Dust and splashes must stay out of the encoder room at the back of a servomotor whose body reaches 115 °C, yet dealers open this closure for service. It mates with a round aluminium rim about 131 mm across, with a 110.5 mm bore that is free for 8 mm of depth and four M4 threads, 11 mm deep, at radius 60.5 mm and 30, 120, 210 and 300°. At 165 and 345° the rim's outer edge has a notch for a lever, 8 mm wide, 5 mm deep toward the axis and 2 mm high. Measured from the rim's face, a screw head on the axis comes within 2.5 mm, and nothing near the bore's wall comes closer than 8 mm; 3,000 are needed a year.

A flat gasket on this rim would have to share a narrow face with the screws. I seal in the bore instead, with a 7 mm spigot that carries a 2 mm O-ring. The ring is FKM, because nitrile would harden at 115 °C. The groove leaves 1.6 mm for the cord, a squeeze of one fifth.

The cover is die cast in A380, and only the spigot and its seat are turned, because the O-ring needs a true groove. The spigot has 0.1 mm of play in the bore, so the cover comes off without jamming once a screwdriver in the rim's notches has lifted it against the O-ring's grip. About 2 mm of wall remains under the groove.

The disc is 131 mm across to match the rim. It is 4 mm thick at the screws and 3 mm in the middle, where its inner face lies 1 mm beyond the rim and so clears the screw head by 3.5 mm. The inside has about 3.5° of draft, and the four holes are 4.5 mm.

CAD program (build123d, mm):

```python
"""Rear cover."""

from math import radians, tan
from build123d import *

REGISTER_L = 7
REGISTER_PLAY, LEAD_IN = 0.02, 0.5  # this play is only a default; the cover's spigot has COVER_PLAY
GROOVE_W = 2.7
GROOVE_DEPTH = 1.6
COVER_D, COVER_T = 131, 4
COVER_REGISTER_D, COVER_WALL, COVER_SCREW_R, COVER_SCREW_ANGLE = 110.5, 3.4, 60.5, 30
COVER_PLAY = 0.1
DIE_STOCK = 0.6
IN_DRAFT = 2
CLEARANCE = {3: 3.4, 4: 4.5, 5: 5.5, 6: 6.6}
ON_BASE = (Align.CENTER, Align.CENTER, Align.MIN)


def slope(angle):
    return tan(radians(angle))


def section(points):
    """A half section to revolve about z, from (radius, z) or (radius, z, fillet)."""
    with BuildSketch(Plane.XZ) as half:
        Polygon(*[p[:2] for p in points], align=None)
        for r, z, radius in [p for p in points if len(p) == 3]:
            fillet(half.vertices().sort_by_distance((r, z, 0))[0], radius)
    return half.sketch


def register(d, z, way, play=REGISTER_PLAY):
    """Outline of a spigot for a bore d, from its shoulder at z to its tip: an O-ring groove and a lead-in."""
    r, floor, a = (d - play) / 2, d / 2 - GROOVE_DEPTH, (REGISTER_L - GROOVE_W) / 2
    steps = [(r, 0), (r, a), (floor, a), (floor, a + GROOVE_W), (r, a + GROOVE_W), (r, REGISTER_L - LEAD_IN), (r - LEAD_IN, REGISTER_L)]
    return [(radius, z + way * along) for radius, along in steps]


def rear_cover_casting():
    s, r, k = DIE_STOCK, COVER_REGISTER_D / 2, slope(IN_DRAFT)
    inside, tip = r - COVER_WALL, -REGISTER_L - DIE_STOCK
    with BuildPart() as casting:
        revolve(section([
            (0, COVER_T), (COVER_D / 2 - 0.2, COVER_T, 1), (COVER_D / 2, -s), (r + s + 0.3, -s, 0.8), (r + s, tip), (inside, tip),
            (inside + 2 * tip * k, COVER_T - 3, 1.5), (0, COVER_T - 3)]), Axis.Z)
    return casting.part


ring = COVER_REGISTER_D / 2 - 2 * COVER_WALL
with BuildPart() as cover:
    add(rear_cover_casting())
    revolve(section([(COVER_D, 0), *register(COVER_REGISTER_D, 0, -1, COVER_PLAY), (ring, -REGISTER_L), (ring, -2 * REGISTER_L), (COVER_D, -2 * REGISTER_L)]), Axis.Z, mode=Mode.SUBTRACT)
    with PolarLocations(COVER_SCREW_R, 4, COVER_SCREW_ANGLE):
        Cylinder(CLEARANCE[4] / 2, COVER_T, align=ON_BASE, mode=Mode.SUBTRACT)

result = cover.part
```
